Between a drone's motor and its propeller sits a spacer; six per aircraft, 360 a year.

The motor's top face is flat out to 28 mm diameter at least. It has four M3 threads on a 20 mm circle, which run right through 7 mm of metal with 1 mm free behind it, and an 8 mm shaft that stands 24 mm above it. The shaft must centre the spacer, then the propeller hub, 6 mm thick, and a clamping plate, 4 mm thick. Four M3 screws go down through the whole stack into the motor.

Leave at least 10 mm between motor and hub. The joint carries 118 N of lift and 4.5 N m of peak torque at up to 4,750 rpm, so balance matters.

At 4,750 rpm the spacer has to be round and true, so it is turned from 6061-T6 bar, with its 8 mm bore running on the motor's shaft.

The height lies between two limits. The brief wants at least 10 mm between motor and hub. Over 14 mm the shaft no longer reaches through hub and plate, which need 10 of its 24 mm. At 13 mm the shaft stands 1 mm proud, and a stock M3 × 30 screw goes through 23 mm of stack and 7 mm into the motor.

The outside diameter of 28 mm leaves 2.3 mm of metal outside the four 3.4 mm holes, which are drilled in a jig for even spacing. The peak torque comes to about 112 N at each screw, a small load for M3. Chamfers at the bore's ends help it over the shaft.

The part in CadQuery (millimetres):

```python
"""Propeller adapter."""

import cadquery as cq

CLEAR = {2: 2.4, 2.5: 2.9, 3: 3.4, 4: 4.5, 6: 6.6}
ADAPTER_D, ADAPTER_H, PROP_PILOT, PROP_PCD = 28, 13, 8, 20

adapter = (
    cq.Workplane("XY")
    .circle(ADAPTER_D / 2)
    .circle(PROP_PILOT / 2)
    .extrude(ADAPTER_H)
    .faces("<Z or >Z")
    .edges(cq.selectors.RadiusNthSelector(1))
    .chamfer(0.5)
    .faces("<Z or >Z")
    .edges(cq.selectors.RadiusNthSelector(0))
    .chamfer(0.3)
    .faces(">Z")
    .workplane(origin=(0, 0, 0))
    .polarArray(PROP_PCD / 2, 45, 360, 4)
    .hole(CLEAR[3])
)

result = adapter
```
